Design the upright inside each leg of a standing, life-size robot figure. It carries the body and hides the cables. Heights are from the underside of the foot flange, on the upright's axis.

1. Foot: it is welded into a flange 10 mm thick with a 32.3 mm bore. Cables arrive through a 22 mm hole below.
2. Top: a slit clamp with a 32.2 mm bore grips it from 948 to 968 mm, where a shoulder stops it.
3. Three leg covers are each held by one M3 screw from behind, at 138, 436 and 735 mm. The screws reach 3 mm into the upright.
4. Cables leave sideways at 885 mm, to either side, through bushes for a 14 mm hole.
5. Worst load: 66 N m of fore-and-aft bending at the foot, when someone pushes the figure until its base tips.
6. Dry indoor use; 80 a year.

Clamp and flange call for a 32 mm round, and the cables for a hollow one. Stock tube in S235 steel gives both and welds readily to the flange. It needs only sawing, drilling and tapping, and is painted after welding.

A 3 mm wall leaves a 26 mm bore, wider than the 22 mm cable hole below. The section modulus is 1,815 mm³, so 66 N m gives 36 N/mm² at the foot, and would give about 40 even at a screw hole, far below the 235 N/mm² yield. The wall is also the nut for the cover screws: 3 mm holds six turns of M3, enough for a cover.

The tube is 966 mm long. It starts 2 mm above the flange's underside, so it can't stand proud of the face that bolts down, and ends at the clamp's shoulder. The 14 mm cable hole passes through both sides. There it lies near the neutral axis of the fore-and-aft bending, and one tube serves either leg.

CAD program (FreeCAD, mm):

```python
"""Leg tube. z = 0 is the floor, and the foot flange's underside is at z = 160; +y is the figure's back."""

import FreeCAD as App
import Part
from FreeCAD import Vector

X = Vector(1, 0, 0)
Y = Vector(0, 1, 0)


def rod(at, way, d, length):
    return Part.makeCylinder(d / 2, length, at, way)


TUBE_D, TUBE_WALL, TUBE_Z, TUBE_WINDOW_Z, TUBE_WINDOW = 32, 3, (162, 1128), 1045, 14
COVER_SCREW_Z = {"Shoe": 298, "Shin cover": 596, "Thigh cover": 895}

height = TUBE_Z[1] - TUBE_Z[0]
base = Vector(0, 0, TUBE_Z[0])
tube = Part.makeCylinder(TUBE_D / 2, height, base)
tube = tube.cut(Part.makeCylinder(TUBE_D / 2 - TUBE_WALL, height, base))
for z in COVER_SCREW_Z.values():
    tube = tube.cut(rod(Vector(0, 0, z), Y, 3, TUBE_D))
tube = tube.cut(rod(Vector(-TUBE_D, 0, TUBE_WINDOW_Z), X, TUBE_WINDOW, 2 * TUBE_D))

result = tube
Part.show(result)
```
